A 7 mm motor in a small toy drives its gearbox through this gear, at 12,000 rpm and up to 0.8 mN m at stall. The motor's shaft is 0.8 mm thick, knurled to 0.98, and stands 4.3 mm out of the motor's face; measured from that face, the mating wheel lies 1.5 to 2.7 mm away and has 40 teeth of module 0.3, 20° pressure angle and a profile shift of −0.3, on an axis 7.35 mm from the shaft. The motor is pushed down blind into its socket through a 4.3 mm hole, and the socket starts to grip it 2 mm before it is home, so the teeth must have found each other by then. Yearly need: 200,000.

The centre distance fixes nine teeth: 0.3 × (9 + 40) / 2 = 7.35 mm. So few teeth are undercut, so I shift the profile by +0.3, which thickens their roots and matches the wheel's −0.3. The outside diameter comes to 3.45 mm and passes the hole.

The tooth force at stall is 0.8 / 1.35 = 0.6 N, light enough for moulded acetal, which also runs quietly. The gear is 3.7 mm long and ends flush with the shaft, well past the wheel. Its end therefore reaches the wheel 2.8 mm before the motor is home. The first 0.5 mm of the teeth is pointed, so they slip into mesh by 2.3 mm, before the socket grips at 2.

The bore is 0.78 mm, so the knurl bites 0.2 mm on the diameter and no glue is needed. About 0.67 mm of plastic is left between bore and tooth root. The gate sits on the end face, clear of the tooth flanks.

The model, in FreeCAD:

```python
"""Motor pinion. Its teeth are pointed at the lower end, which enters first. That end is z = 0, 4.3 mm from the motor's face, and z points to the motor."""

import math
import FreeCAD as App
import Part
from FreeCAD import Vector

GRIP = 0.2
KNURL = 0.18  # the knurl's crests stand so much over the shaft's diameter
MODULE = 0.3
PINION_TEETH = 9
SHIFT = 0.3
BACKLASH = 0.05
MOTOR_PINION_Z, PINION_LEAD = (50.3, 54.0), 0.5  # heights of its two ends in the toy, where the motor's face is at 54.6, and the length of the teeth's points
MOTOR_SHAFT = 0.8
SIDES = (1, -1)


def sin(a):
    return math.sin(math.radians(a))


def cos(a):
    return math.cos(math.radians(a))


def tan(a):
    return math.tan(math.radians(a))


def polar(r, a):
    return Vector(r * cos(a), r * sin(a), 0)


def gear_outline(teeth, shift, module=MODULE):
    """Involute teeth of 20 degrees, the first along x."""
    pitch = module * teeth / 2
    base, tip, root = pitch * cos(20), pitch + module * (0.95 + shift), pitch - module * (1.25 - shift)
    involute = lambda r: math.degrees(math.sqrt((r / base) ** 2 - 1) - math.acos(base / r))
    half = lambda r: math.degrees((module * (math.pi / 2 + 2 * shift * tan(20)) - BACKLASH / 2) / (2 * pitch)) + involute(pitch) - involute(r)
    foot, step = max(base, root), 360 / teeth
    edges = []
    for at in [step * k for k in range(teeth)]:
        for side in SIDES:
            edges.append(Part.Arc(*[polar(r, at + side * half(r)) for r in (foot, (foot + tip) / 2, tip)]).toShape())
            if foot > root:
                edges.append(Part.LineSegment(polar(root, at + side * half(foot)), polar(foot, at + side * half(foot))).toShape())
        edges.append(Part.LineSegment(polar(tip, at - half(tip)), polar(tip, at + half(tip))).toShape())
        edges.append(Part.LineSegment(polar(root, at + half(foot)), polar(root, at + step - half(foot))).toShape())
    return Part.Face(Part.Wire(Part.sortEdges(edges)[0]))


long, tip = MOTOR_PINION_Z[1] - MOTOR_PINION_Z[0], MODULE * (PINION_TEETH / 2 + 1 + SHIFT)
pinion = gear_outline(PINION_TEETH, SHIFT).extrude(Vector(0, 0, long))

# the cone points the teeth and is clear of them above; its seam lies in a gap between two teeth
point = tip - 2 * MODULE
cone = Part.makeCone(point, point + 2 * MODULE * long / PINION_LEAD, long)
pinion = pinion.common(cone.rotated(Vector(0, 0, 0), Vector(0, 0, 1), 180 / PINION_TEETH))

pinion = pinion.cut(Part.makeCylinder((MOTOR_SHAFT + KNURL - GRIP) / 2, long + 2, Vector(0, 0, -1)))

result = pinion
Part.show(result)
```
